The lifting mast of a glass trolley plugs into a socket that tilts about the front axle. Heights are above the tilt axis.

- Mast: 50 mm square tube, up to 50.6 mm when galvanised. It slides in from above, unloaded.
- A 16 mm cross pin, parallel to the axle, holds the mast at 346 mm.
- Two pivot lugs meet the lower end at 36 mm. Their outer faces are 60 mm apart, and the mast's foot rests on them.
- A stop collar sits on the upper end at 500 mm.
- Guide pads stand 61 mm apart along the axle, one on each side.
- Bending: up to 1.3 kN·m fore and aft, greatest at 405 mm, where the tilt arm holds the sides.
- Outdoor use. 150 a year.

Stock 60 × 60 × 4 mm square tube answers both fits at its nominal size. Its 52 mm inside leaves 0.7 mm a side round a thickly galvanised mast, and its 60 mm outside leaves 0.5 mm to each guide pad. A seam bead inside or thick walls can use up the mast's play: 59.4 mm outside with 4.4 mm walls leaves only 50.6 mm. So the tube is ordered with its inner bead removed, and a 51 mm square gauge, its corners rounded to 6 mm to clear those inside the tube, must pass through each length before welding.

The section modulus is about 14.4 cm³, so 1.3 kN·m gives about 90 MPa. S355 leaves a good reserve for bumps and for the welds of lugs, collar and arm.

The tube is sawn square to 464 mm, from the lugs to the collar. One 16.5 mm hole is drilled through both side walls, 310 mm from the lower end. Drilled parallel to the axle, it passes the walls at mid-depth, where fore-and-aft bending stresses them least. Flat sides give the arm plates a straight weld. The socket is powder coated after welding.

The model, in CadQuery:

```python
"""Mast socket. Its lower end is at z = 0, which is 36 mm above the tilt axis."""

import cadquery as cq

socket_tube, socket_from, socket_to, mast_pin_z, mast_pin_d = (60, 60, 4), 36, 500, 346, 16

width, depth, wall = socket_tube
corner = 2 * wall
length = socket_to - socket_from

bore = (
    cq.Workplane("XY")
    .rect(width - 2 * wall, depth - 2 * wall)
    .extrude(length)
    .edges("|Z")
    .fillet(corner - wall)
)
pin_hole = (
    cq.Workplane("XZ", origin=(0, 0, mast_pin_z - socket_from))
    .circle((mast_pin_d + 0.5) / 2)
    .extrude(depth, both=True)
)

result = (
    cq.Workplane("XY")
    .rect(width, depth)
    .extrude(length)
    .edges("|Z")
    .fillet(corner)
    .cut(bore)
    .cut(pin_hole)
)
```
